- This plate closes the end of a hand-adjusted machine slide and holds the slide's feed screw endways, in both directions.
- Datum: the screw's axis, where it leaves the slide's end face.
- Slide end face: 105 mm to either side of the axis, from 11 mm behind it to 28 in front. Two M8 threads, 20 deep, lie 17 in front and 32 to either side.
- Screw journal: 15.95 mm. A bronze thrust washer of 28 mm outside diameter runs against each side of the plate. Total end play is 0.1 mm.
- At the end of travel the plate's inner face strikes, on most slides, an 8 mm stop pin, 3 behind the axis and 40 to one side; the side depends on the slide. Clear of that stop, the space behind the slide's edge is free to 30 mm behind the axis.
- Load: a spanner turned with 10 N·m puts up to 5 kN into the screw.
- Wood dust, weekly oil. 360 a year.

Both faces are thrust faces, and 0.1 mm of end play leaves no room for a wavy plate. I laser-cut it from S235, grind both sides to 15 mm, and ream the 16 mm journal hole.

The outline follows the slide's end, 210 x 39 mm. That edge lies only 11 mm behind the axis, while the washer needs 14. A round lobe of 34 mm diameter therefore stands out 6 mm there and supports the whole washer.

With 5 kN pulling between screws 64 mm apart, the bending moment is 80 N·m. Through the journal hole 29 mm of width remains, so the stress is about 74 MPa. Winding the slide hard onto the stop pin, 40 mm to one side, is worse: 5 x 40 / 64 = 3.1 kN at each screw, 32 mm from the axis, makes 100 N·m and 92 MPa. S235 yields at 235 MPa.

The screws stand 17 mm in front of the axis, so a pull also levers the plate about its front edge, and each screw carries 5 x 28 / 11 / 2 = 6.4 kN. Class 8.8 screws tightened to 25 N·m clamp with about 15 kN each and keep the plate shut. The M8 heads sit in 14 mm counterbores, 9 deep, which leaves 6 mm under them. The full-length plate also meets the stop pin on either side, so one piece serves every slide.

The model, in OpenSCAD:

```openscad
// Screw plate. The screw's axis stands at x = 0, y = 34, and +y is the slide's front; z = 0 is the face on the slide.

$fn = 96;

CLEAR = 9;  // ISO 273 clearance hole for M8
SLIDE = 210;
CROSS_BACK = 23;
CROSS_FACE = 62;
CROSS_EDGE_R = 4;
CROSS_SCREW_Y = 34;
SCREW_PLATE_T = 15;
STOP_PLATE_T = 6;
END_SCREWS = [[51, -32], [51, 32]];  // [y, x]
FEED_JOURNAL = 16;
COLLAR_D = 28;
SCREW_HEAD_D = 14;
BOSS_FILLET_R = 5;
eps = 0.01;

module end_plate_plan() {
    offset(r = CROSS_EDGE_R)
        offset(delta = -CROSS_EDGE_R)
            translate([-SLIDE / 2, CROSS_BACK])
                square([SLIDE, CROSS_FACE - CROSS_BACK]);
}

// The plate and the boss round the journal, with the corners between them filleted
module screw_plate_plan() {
    offset(r = -BOSS_FILLET_R)
        offset(delta = BOSS_FILLET_R)
            union() {
                end_plate_plan();
                translate([0, CROSS_SCREW_Y])
                    circle(d = COLLAR_D + 6);
            }
}

module screw_plate_holes() {
    // journal
    translate([0, CROSS_SCREW_Y, -eps])
        cylinder(d = FEED_JOURNAL, h = SCREW_PLATE_T + 2 * eps);

    for (p = END_SCREWS)
        translate([p[1], p[0], 0]) {
            // screws
            translate([0, 0, -eps])
                cylinder(d = CLEAR, h = SCREW_PLATE_T + 2 * eps);
            // screw heads
            translate([0, 0, STOP_PLATE_T])
                cylinder(d = SCREW_HEAD_D, h = SCREW_PLATE_T - STOP_PLATE_T + eps);
        }
}

module screw_plate() {
    difference() {
        linear_extrude(height = SCREW_PLATE_T)
            screw_plate_plan();
        screw_plate_holes();
    }
}

screw_plate();
```
